A toy drone's rotor hangs on this shaft, four to a craft, 400,000 a year, at a toy's price. Heights are from the underside of the main gear.

From the bottom up it carries:
- an acetal gear with a 1.52 mm bore, 2.6 mm high, which drives the shaft and must not slip down off it;
- two oiled bronze bushes, bore 1.5 mm, from 2.9 to 4.9 and from 18.05 to 20.05;
- a loose spacer, bore 1.7 mm, above the upper bush;
- an acetal sleeve that carries the propeller, with a 1.32 mm blind bore from 23.1 to 29.

The gear is fitted first; the shaft then goes up through the bushes, and the sleeve goes on last. Below the gear there is 1.1 mm of room.

Torque peaks at 5.8 mN m at 6,600 rpm, with 0.43 N of lift pulling the shaft upward. It is stored in damp places and must not rust in the bushes.

Rust rules out plain steel, and the price rules out turning each shaft from bar. It is a pin headed from 304 stainless wire, with rolled knurls and a centreless-ground journal.

The head, 2.6 mm across and 0.6 mm high, carries the gear from below, so lift goes into the gear's hub and doesn't rely on the press fit. It uses about half of the room below.

The diameters step down in the order of assembly. The gear's 1.52 mm bore slides over the 1.48 mm journal and then grips a 1.6 mm knurl just above the head. The last 6 mm are 1.4 mm over their knurl, so they pass through the bushes unharmed and still grip the sleeve by 0.08 mm.

The journal runs from 2.6 to 22.8 mm, past both bushes. Torsion at the thin tip is 16 x 5.8 / (π x 1.4³) = 11 MPa, which is little for this steel, so it isn't hardened.

CAD program (build123d, mm):

```python
"""Rotor shaft. A headed pin, knurled under the head for the gear and on its thinner tip for the sleeve."""

from build123d import *

SHAFT_D, SHAFT_L, SHAFT_HEAD_D, SHAFT_HEAD_H = 1.5, 29, 2.6, 0.6
SHAFT_PLAY = 0.02
KNURL_D, KNURL_L, TIP_D, TIP_L = 1.6, 2.4, 1.4, 6  # the knurled tip passes the bushes, and the gear passes the journal


def shaft_profile(r):
    head, knurl, tip, step = SHAFT_HEAD_D / 2, KNURL_D / 2, TIP_D / 2, SHAFT_L - TIP_L
    return [(0, -SHAFT_HEAD_H), (head - 0.2, -SHAFT_HEAD_H), (head, 0.2 - SHAFT_HEAD_H), (head, 0), (knurl + 0.15, 0), (knurl, 0.15), (knurl, KNURL_L), (r, KNURL_L + 0.2),
            (r, step - 0.2), (tip, step), (tip, SHAFT_L - 0.4), (tip - 0.25, SHAFT_L), (0, SHAFT_L)]


with BuildPart() as shaft:
    with BuildSketch(Plane.XZ):
        Polygon(*shaft_profile((SHAFT_D - SHAFT_PLAY) / 2), align=None)
    revolve(axis=Axis.Z)

result = shaft.part
```
